A ball screw moves a robot's arm through a lever, and under load the lever twists by up to 4 mrad. The ball nut must not feel that twist, so it hangs in a block that can rock inside a carrier. You design the block.

Datum: the crossing of the screw's axis and the rocking axis, which is square to it.
- Ball nut to DIN 69051: body 40 mm, flange face 24 mm below the datum, six M6 screws on a 51 mm circle, two of them in line with the rocking axis. Its grease hole is at datum height, square to that axis; we use an M6 nipple.
- Two closed needle cups, 16 mm outside and 10 mm long, on the rocking axis. Their pins enter from the carrier, 31 mm out.
- The carrier's pocket is 62 mm along the rocking axis and 54 mm across, with corners of 21 mm radius, and is entered through a round neck of 66 mm. Opposite the nut's grease hole the carrier has a 16 mm hole, which gives the nipple's head room and through which it is fitted and greased.

Peak thrust 3.7 kN. Air must pass round the block. 600 a year.

The block carries 3.7 kN across two small bearings, in very little room. I mill it from solid C45: 60 x 52 x 48 mm.

That leaves 1 mm to the pocket on every side, enough for the rocking and for the air. The corners are rounded to 20 mm, so the block measures 63.3 mm over them and passes the 66 mm neck.

A 40 mm bore holds the nut's body over the full 48 mm. On the rocking axis 10 mm of wall remains, exactly a cup's length. Both 16 mm seats are reamed in one pass, so the cups line up; each bears 1.9 kN.

The M6 threads come from below and are 11 mm deep. The two on the rocking axis end, with their drill points, about 2 mm under the cups' seats, so they can't be deeper. On one side an M6 thread runs through the 6 mm wall to the nut's grease hole.

The part in build123d (millimetres):

```python
"""Nut cradle. Z = 0 is the face on the nut's flange, 24 below the datum; X is the rocking axis."""

from collections import namedtuple
from math import acos, cos, radians, sin, tan
from build123d import *

EDGE = 0.5                  # lead-in at the mouth of a bored seat
PITCH = {3: 0.5, 4: 0.7, 5: 0.8, 6: 1.0, 8: 1.25, 10: 1.5, 12: 1.75}
CENTRE = [(0, 0)]


def down(z, x=0, y=0):
    return Plane((x, y, z), (1, 0, 0), (0, 0, -1))


def side(way, y, x=0, z=0):
    """A face at way * y that looks toward that side."""
    return Plane((x, way * y, z), (1, 0, 0), (0, way, 0))


def rear(x, y=0, z=0):
    return Plane((x, y, z), (0, 1, 0), (1, 0, 0))


def polar(radius, angle):
    return radius * cos(radians(angle)), radius * sin(radians(angle))


def circle_of(diameter, count, start=0):
    return [polar(diameter / 2, start + 360 * k / count) for k in range(count)]


def oblong(x0, x1, y0, y1, radius=0):
    return [(x0, y0, radius), (x1, y0, radius), (x1, y1, radius), (x0, y1, radius)]


def outline(shape):
    """A face from a diameter, (outer, inner) diameters, or corners (x, y[, radius]); (x, y, "arc") lies on an arc between its neighbours."""
    if isinstance(shape, (int, float)):
        return Face(Wire.make_circle(shape / 2))
    if isinstance(shape, tuple):
        return Face(Wire.make_circle(shape[0] / 2), [Wire.make_circle(shape[1] / 2)])
    points = []
    for k, (x, y, *more) in enumerate(shape):
        here = Vector(x, y)
        if not more or not more[0] or more[0] == "arc":
            points.append((here, bool(more) and more[0] == "arc"))
            continue
        a, b = ((Vector(*shape[j % len(shape)][:2]) - here).normalized() for j in (k - 1, k + 1))
        half = acos(a.dot(b)) / 2
        leg, rise = more[0] / tan(half), more[0] / sin(half) - more[0]
        points += [(here + a * leg, False), (here + (a + b).normalized() * rise, True), (here + b * leg, False)]
    edges = []
    for k, (here, on_arc) in enumerate(points):
        after, next_on_arc = points[(k + 1) % len(points)]
        if on_arc:
            edges.append(Edge.make_three_point_arc(points[k - 1][0], here, after))
        elif not next_on_arc and (after - here).length > 1e-6:
            edges.append(Edge.make_line(here, after))
    face = Face(Wire(edges))
    return face if face.normal_at().Z > 0 else -face


def prism(plane, shape, height):
    """The outline on that plane, raised along its normal."""
    return Solid.extrude(plane * outline(shape), plane.z_dir * height)


def revolved(profile, angle=360):
    """Corners (radius, z) turned about Z."""
    return Solid.revolve(Plane.XZ * outline(profile), angle, Axis.Z)


Cut = namedtuple("Cut", "kind name plane size depth through", defaults=[False])


def cuts(kind, name, plane, points, size, depth, through=False):
    return [Cut(kind, name, Plane(plane.from_local_coords((x, y, 0)), plane.x_dir, plane.z_dir), size, depth, through) for x, y in points]


def seat(name, plane, diameter, depth, through=False):
    """An H7 bore with a lead-in."""
    return cuts("seat", name, plane, CENTRE, diameter, depth, through)


def reamed(name, plane, points, diameter, depth, through=False):
    return cuts("ream", name, plane, points, diameter, depth, through)


def tapped(name, plane, points, size, depth, through=False):
    return cuts("tap", name, plane, points, size, depth, through)


def pilot_depth(cut):
    """How deep the full diameter is drilled under a blind thread or reamed hole."""
    return cut.depth + (2 * PITCH[cut.size] if cut.kind == "tap" else 1)


def cutter(cut):
    """The metal that a feature takes away."""
    if cut.kind in ("pocket", "counterbore", "groove"):
        return prism(cut.plane, cut.size, -cut.depth)
    r, deep = cut.size / 2, cut.depth
    if cut.kind == "sink":
        profile = [(0, 0), (r, 0), (0, -r)]
    elif cut.kind == "seat":
        profile = [(0, 0), (r + EDGE, 0), (r, -EDGE), (r, -deep), (0, -deep)]
    elif cut.through:
        profile = [(0, 0), (r, 0), (r, -deep), (0, -deep)]
    elif cut.kind == "drill":
        profile = [(0, 0), (r, 0), (r, -deep), (0, -deep - r * tan(radians(31)))]
    else:
        core, floor = r - (PITCH[cut.size] / 2 if cut.kind == "tap" else 0.1), -pilot_depth(cut)
        profile = [(0, 0), (r, 0), (r, -deep), (core, -deep), (core, floor), (0, floor - core * tan(radians(20)))]
    return revolved(profile).moved(Location(cut.plane))


def machine(features):
    """Takes the features off the part that is being built: faces and pockets, then seats, then holes."""
    for kinds in (("pocket",), ("seat",), ("drill", "tap", "ream"), ("counterbore", "sink", "groove")):
        if tools := [cutter(c) for c in features if c.kind in kinds]:
            add(tools, mode=Mode.SUBTRACT)


NUT_BOLTS = circle_of(51, 4, 45) + circle_of(51, 2)
CRADLE_X = 30
CRADLE_Y = 26
CRADLE_HALF = 24
NUT_D = 40
NEEDLE_CUP_D = 16
CRADLE = oblong(-CRADLE_X, CRADLE_X, -CRADLE_Y, CRADLE_Y, 20)
NUT_GREASE = tapped("nipple", side(-1, CRADLE_Y, 0, CRADLE_HALF), CENTRE, 6, CRADLE_Y - NUT_D / 2 + 0.5, True)
CRADLE_CUTS = [*seat("nut bore", down(0), NUT_D, 2 * CRADLE_HALF, True), *tapped("nut screws", down(0), NUT_BOLTS, 6, 11), *NUT_GREASE,
               *reamed("needle cups", rear(CRADLE_X, 0, CRADLE_HALF), CENTRE, NEEDLE_CUP_D, 2 * CRADLE_X, True)]
shape = CRADLE
thickness = 2 * CRADLE_HALF
features = CRADLE_CUTS

with BuildPart() as piece:
    with BuildSketch():
        add(outline(shape))
    extrude(amount=thickness)
    machine(features)

result = piece.part
```
